A servo's output shaft runs in a ball bearing at the top and in this part at the bottom. Yearly quantity: 30,000.

- Shaft end: hardened, ground steel, Ø1.98 mm, entering from above and ending in a 0.15 mm chamfer level with this part's lower end. Its thinner tip passes on down into the potentiometer.
- Radial load up to 45 N at stall. The shaft swings back and forth through 120 degrees at up to 190 rpm, greased.
- It sits in a glass-filled nylon boss 5.8 mm across, flush with the boss's lower face, where a potentiometer is mounted. The seat in the boss is 3.96 mm across, with a 0.2 mm lead-in at that face.
- A nylon shoulder with a 2.8 mm hole lies 2.7 mm above that lower face.
- Side play here tilts the shaft, so it should stay near 0.02 mm.
- Nylon alone would creep under the load.

The motion is slow and swinging and the load moderate, so a plain brass bush is enough and costs less than a second ball bearing. I turn it from C360 bar and ream the bore to 2.0 mm, which gives the asked 0.02 mm on the shaft.

It uses the full 2.7 mm up to the shoulder. After the lead-ins about 2.4 mm carries, so the pressure is 45 / (2 x 2.4) = 9.4 MPa, comfortable for greased brass at this speed.

Outside it is 4 mm across, 0.04 mm tight in its seat. Between the seat's lead-in and the upper chamfer 2.4 mm of it bears. That spreads the load to 45 / (4 x 2.4) = 4.7 MPa on the nylon and leaves 0.9 mm of boss round it to hold the press fit.

The bore has a 0.15 mm countersink at the upper end, because the shaft has to find it during assembly. Chamfers of 0.1 mm outside keep it from shaving the nylon on the way in.

The part in build123d (millimetres):

```python
"""Output bush. z = 0 is its upper end, against the shoulder; the boss's lower face is at z = -2.7."""

from build123d import *

CAP_H = 3
CASE_H = 9.5
Z_CASE = CAP_H
Z_DECK = Z_CASE + CASE_H
PIN_LEAD_IN = 0.15
END_PLAY = 0.1
GEAR_CHAMFER = 0.1
FILM_T = 0.1
MOTOR_L = 12
Z_MOTOR = Z_CASE + FILM_T
Z_FLOOR = Z_MOTOR + MOTOR_L + END_PLAY
BUSH_BORE, BUSH_D, BUSH_L = 2, 4, Z_FLOOR - Z_DECK
TOP = (Align.CENTER, Align.CENTER, Align.MAX)
outer = BUSH_D
bore = BUSH_BORE
length = BUSH_L

with BuildPart() as part:
    Cylinder(outer / 2, length, align=TOP)
    chamfer(part.edges().filter_by(GeomType.CIRCLE), GEAR_CHAMFER)
    CounterSinkHole(bore / 2, bore / 2 + PIN_LEAD_IN, counter_sink_angle=90)

result = part.part
```
